Through this lid, users of a centrifuge watch the rotor stop. Measured from the hinge axis, it covers a 168 mm wide deck 8 mm below, whose front steps up at 45 degrees from 181.5 mm forward; it turns on 4 mm pins past 5.5 mm posts centred 24.45 mm each side, with 1.7 mm friction rings inside, lifting springs from 30.9 mm outward and the posts' rear faces, 4 mm back, as stops beyond 80 degrees; it guards a bowl rim of 76.5 mm radius inside an opening of 80.5, centred 84.5 mm forward, 7 mm below; and it enters a 5.4×13.6 mm slot 173.8 mm forward, for a 1.9 mm hook 16.3 mm and a switch 20 mm below. The hook holds it against 34 N, a push when open loads each post with 160 N, 70% ethanol wipes it, and 4,000 are needed a year.

Seeing the rotor calls for a transparent lid, and the hook and hinge call for a tough one: smoked polycarbonate, injection moulded with a 2.5 mm top and skirt. Slides form the pin holes and the window of the striker loop.

The loop's window is 6.5 mm wide over a 3 mm bar. The hook's 34 N bends the bar with 34 × 6.5 / 4 = 55 N mm, about 11 MPa.

Two 3 mm ears straddle each post. The outer one is nearer and takes 160 × 5.95 / 10.5 = 91 N, or 91 / (4 × 3) = 7.6 MPa on its bore. Between the ears the lid's rear edge lands on the post at 92 degrees.

A guard ring hangs between the bowl's rim and the deck. It dips 2.3 mm below the deck's surface in front but only 0.3 mm at the rear. There it swings forward as the lid opens, and a ring as deep as in front would strike the rim.

The part in CadQuery (millimetres):

```python
"""Lid, shut. The origin is on the table under the housing's middle, with z up and -y forward; the hinge axis lies at y = 121.5, z = 98."""

from math import sqrt
import cadquery as cq

WIDTH, LENGTH, HEIGHT, WALL = 180, 270, 105, 2.5
SEAM_Z = 27
DECK_Z = 90
LEAN = 6  # of the shell's walls, from seam to deck
FRONT_R, REAR_R, DECK_REAR_R = 24, 30, 50
STEP_Y = -60
AXIS_Y = 37
HINGE_Y, HINGE_Z, PIN_D = 121.5, 98, 4
EAR_X, EAR_T, EAR_GAP, EAR_R, EAR_Z = 17, 3, 7.5, 4.8, 95
EARS_END = EAR_X + 2 * EAR_T + EAR_GAP
LID_LAND = 1
LID_FRONT = STEP_Y + 0.5 - (HEIGHT - DECK_Z - LID_LAND)
RING_R, RING_Z, RING_SLOPE = (77.5, 79.5), 88.7, 0.013
STRIKER_Y, STRIKER_W, STRIKER_T, STRIKER_Z, BAR_H, LOOP = -52, 12, 4, 78, 3, (6.5, 8)


def plan(z, inset, rear_r=REAR_R):
    """The housing's outline at height z, drawn in from the seam's by inset."""
    return (
        cq.Sketch()
        .rect(WIDTH - 2 * inset, LENGTH - 2 * inset)
        .vertices("<Y")
        .fillet(FRONT_R - inset)
        .reset()
        .vertices(">Y")
        .fillet(rear_r - inset)
        .reset()
        .moved(cq.Location((0, 0, z)))
    )


def hull(inset, z0, z1):
    """The leaning walls that shell and lid share."""
    rise = [(z - SEAM_Z) / (DECK_Z - SEAM_Z) for z in (z0, z1)]
    outlines = [
        plan(z, inset + LEAN * f, REAR_R + (DECK_REAR_R + LEAN - REAR_R) * f)
        for z, f in zip((z0, z1), rise)
    ]
    return cq.Workplane("XY").placeSketch(*outlines).loft(ruled=True)


def across(points):
    """A side profile (y, z), drawn right through the product."""
    return cq.Workplane("YZ").polyline(points).close().extrude(WIDTH, both=True)


def lid_side():
    """What lies above the lid's lower edge. The skirt stops short of the hinges"""
    return across([(STEP_Y + 0.5, DECK_Z), (HINGE_Y - 13, DECK_Z), (HINGE_Y - 4, HEIGHT - WALL), (LENGTH, HEIGHT - WALL), (LENGTH, HEIGHT + 30),
                   (LID_FRONT, HEIGHT + 30), (LID_FRONT, HEIGHT - LID_LAND)])


def lid_body():
    return hull(0, DECK_Z - 1, HEIGHT).faces(">Z").edges().fillet(2).intersect(lid_side())


def make_lid():
    under = HEIGHT - WALL
    lid = lid_body().cut(hull(WALL, DECK_Z - 2, under))

    # Guard ring: all round it dips into the groove between bowl and deck, less deep toward the hinge
    above = (
        cq.Workplane(cq.Plane((0, AXIS_Y, RING_Z), (1, 0, 0), (0, -RING_SLOPE, 1)))
        .rect(WIDTH, WIDTH)
        .extrude(30)
    )
    guard = (
        cq.Workplane("XZ", origin=(0, AXIS_Y, 0))
        .polyline([(RING_R[0] + 0.4, DECK_Z - 4), (RING_R[1] - 0.2, DECK_Z - 4), (RING_R[1] + 0.1, under + 1), (RING_R[0] - 0.1, under + 1)])
        .close()
        .revolve(360, (0, 0, 0), (0, 1, 0))
        .intersect(above)
    )
    lid = lid.union(guard)

    # Hinge ears; between each pair the top lands on the post as the stop
    for side in (-1, 1):
        for x in (EAR_X, EARS_END - EAR_T):
            ring = AXIS_Y + sqrt(RING_R[1] ** 2 - (x + EAR_T) ** 2) - 0.4
            ear = (
                cq.Workplane("YZ", origin=(side * x, 0, 0))
                .polyline([(ring, EAR_Z), (HINGE_Y, EAR_Z), (HINGE_Y + EAR_R - 0.01, HINGE_Z - 0.2), (HINGE_Y + EAR_R + 0.4, under + 0.5),
                           (ring, under + 0.5)])
                .close()
                .extrude(side * EAR_T)
                .moveTo(HINGE_Y, HINGE_Z)
                .circle(EAR_R)
                .extrude(side * EAR_T)
                .moveTo(HINGE_Y, HINGE_Z)
                .circle(PIN_D / 2 + 0.1)
                .cutBlind(side * EAR_T)
            )
            lid = lid.union(ear)

    # Striker loop
    opening = cq.Workplane("XY", origin=(0, STRIKER_Y, STRIKER_Z + BAR_H)).box(
        2 * STRIKER_T, *LOOP, centered=(True, True, False)
    )
    striker = (
        cq.Workplane("XY", origin=(0, STRIKER_Y, under + 0.5))
        .rect(STRIKER_T + 0.4, STRIKER_W)
        .extrude(STRIKER_Z - under - 0.5, taper=0.8)
        .faces("<Z")
        .edges()
        .fillet(1)
        .cut(opening)
    )
    return lid.union(striker)


result = make_lid()
```
